We need the seat that carries a rotor motor at the end of a drone's arm, a carbon tube of 40 mm. Origin: where rotor axis and tube axis cross.

- Motor: 120 mm across, standing 32 mm above the origin, four M4 threads at ±16 mm along and ±28 mm across the arm. The speed controller's 4 mm fork is clamped underneath by the inboard pair.
- Tube: of its two 4.1 mm cross holes, one sets the motor's tilt: that 6 mm outboard of the origin on left arms, that 6 mm inboard on right ones.
- Guard: wraps the seat, with inner flanks 69 mm either side at motor level, narrowing toward both ends. One M3 in each flank, 28 mm up.
- Below, at 32 mm: M3 threads at ±22 along and ±6.5 across, for guard or spray head.

Peak load is 330 N upward with 15 N m about the rotor axis. The seat must not turn or slide off. All four arms should share one part: 4,000 a year.

Deck, tube ring and clamp jaws all run along the arm, so one extruded section in 6061-T6 gives all three. I cut it into 70 mm slices. The bore is extruded with stock and then machined to 40.05 mm, because an extruded hole isn't true enough to grip a carbon tube evenly.

The ring has a 3 mm wall and a 3 mm slit below, which two M4 screws close. Friction alone shouldn't hold a rotor, so an M4 bolt also passes through base and tube. The base has cross holes at both +6 and -6 mm. The tube's two holes are tilted opposite ways, so left arms use the outer one and right arms the inner, and the same base fits every arm.

The deck is 5 mm thick. Its edges are 8 mm deep to take the guard's M3 threads, and its corners are cut off to follow the guard. The 24 mm wide foot carries the four lower M3 threads.

The part in CadQuery (millimetres):

```python
"""Motor base."""

import math
import cadquery as cq

TUBE_D = 40
SEAT_LEAD = 0.5
BASE_L, BASE_WALL, DECK_Z, DECK_W, DECK_T, DECK_TIP, BASE_FOOT, JAW_W, CLAMP_Z, CLAMP_X = 70, 3, 32, 132, 5, 8, -32, 24, -26, 12
MOTOR_SCREWS, BASE_SLIT = (16, 28), 3
BASE_SEAT = 40.05  # H7, on the ground tube: clamping draws the threads beside the slit 0.25 together, and the holes of guard and spray head allow 0.4
KEY_BOLT_X, KEY_BOLT_D, KEY_SEAT = 6, 4.1, 10  # a bolt through base and tube sets cant and length: the outer hole on the left, the inner on the right
GUARD_WALL = 2.5
GUARD_TOP = 45
GUARD_DRAFT = 2
GUARD_PLAN = ((76, -40), (76, 40), (24, 72), (-24, 72), (-84, 32), (-84, -32))
GUARD_SCREW_Z = 28
STALK_SCREWS = (22, 6.5)
PITCH = {3: 0.5, 4: 0.7, 5: 0.8, 6: 1.0, 8: 1.25}
CLEAR = {3: 3.4, 4: 4.5, 5: 5.5, 6: 6.6, 8: 8.5}
SIDES = (1, -1)


def sin(angle):
    return math.sin(math.radians(angle))


def cos(angle):
    return math.cos(math.radians(angle))


def tan(angle):
    return math.tan(math.radians(angle))


def corners(x, y):
    return [(i * x, j * y) for i in SIDES for j in SIDES]


BASE_R = TUBE_D / 2 + BASE_WALL


def tapped_drill(at, along, d, depth, run_on=3):
    """A tapped hole with the drill's point; it runs on some pitches at its core size."""
    core, full = d - PITCH[d], depth + run_on * PITCH[d]
    profile = [(0, -1), (d / 2, -1), (d / 2, depth), (core / 2, depth), (core / 2, full), (0, full + 0.3 * core)]
    drill = cq.Workplane("XZ").polyline(profile).close().revolve(360, (0, 0, 0), (0, 1, 0))
    place = cq.Plane(origin=at, xDir=(1, 0, 0), normal=along).location
    return cq.Workplane(obj=drill.val().moved(place))


def guard_flank(z):
    """How far the inside of the guard's flank stands from the arm's plane."""
    return GUARD_PLAN[2][1] - GUARD_WALL / cos(GUARD_DRAFT) - (GUARD_TOP - z) * tan(GUARD_DRAFT)


DECK_CORNER = ((BASE_L / 2, 54), (12, 70))

# half of the section, with the round underside between jaw and key seat
low = DECK_Z - DECK_TIP
body = (
    cq.Workplane("YZ")
    .moveTo(0, BASE_FOOT)
    .lineTo(JAW_W / 2, BASE_FOOT)
    .lineTo(JAW_W / 2, -math.sqrt(BASE_R**2 - (JAW_W / 2) ** 2))
    .threePointArc(
        (BASE_R * cos(45), -BASE_R * sin(45)),
        (math.sqrt(BASE_R**2 - (KEY_SEAT / 2) ** 2), -KEY_SEAT / 2),
    )
    .lineTo(BASE_R, -KEY_SEAT / 2)
    .lineTo(BASE_R, KEY_SEAT / 2)
    .lineTo(TUBE_D / 2 - 1, DECK_Z - DECK_T)
    .lineTo(DECK_W / 2 - 14, DECK_Z - DECK_T)
    .lineTo(DECK_W / 2 - 11, low)
    .lineTo(guard_flank(low), low)
    .lineTo(guard_flank(DECK_Z), DECK_Z)
    .lineTo(0, DECK_Z)
    .close()
    .extrude(BASE_L / 2, both=True)
    .mirror("XZ", union=True)
)

# the bore for the arm's tube, with a lead-in
body = (
    body.cut(cq.Workplane("YZ").circle(BASE_SEAT / 2).extrude(BASE_L / 2, both=True))
    .faces("<X")
    .edges(cq.selectors.RadiusNthSelector(0))
    .chamfer(SEAT_LEAD)
)

# clamping slit
body = body.cut(cq.Workplane("XY").box(2 * BASE_L, BASE_SLIT, -BASE_FOOT, centered=(True, True, False)).translate((0, 0, BASE_FOOT)))

# deck corners
for i, j in corners(1, 1):
    outline = [(i * x, j * y) for x, y in (*DECK_CORNER, (BASE_L / 2, DECK_CORNER[1][1]))]
    body = body.cut(cq.Workplane("XY", origin=(0, 0, 10)).polyline(outline).close().extrude(30))

# motor screws, clamp screws and key bolts
body = (
    body.cut(cq.Workplane("XY", origin=(0, 0, DECK_Z)).pushPoints(corners(*MOTOR_SCREWS)).circle(CLEAR[4] / 2).extrude(-(DECK_T + 1)))
    .cut(cq.Workplane("XZ").pushPoints([(s * CLAMP_X, CLAMP_Z) for s in SIDES]).circle(CLEAR[4] / 2).extrude(JAW_W / 2 + 1, both=True))
    .cut(cq.Workplane("XZ").pushPoints([(s * KEY_BOLT_X, 0) for s in SIDES]).circle(KEY_BOLT_D / 2).extrude(BASE_R + 1, both=True))
)

# tapped holes for the stalk and the guard
for x, y in corners(*STALK_SCREWS):
    body = body.cut(tapped_drill((x, y, BASE_FOOT), (0, 0, 1), 3, 7.5))
for s in SIDES:
    along = (0, -s * cos(GUARD_DRAFT), sin(GUARD_DRAFT))
    body = body.cut(tapped_drill((0, s * guard_flank(GUARD_SCREW_Z), GUARD_SCREW_Z), along, 3, 8.5))

result = body
```
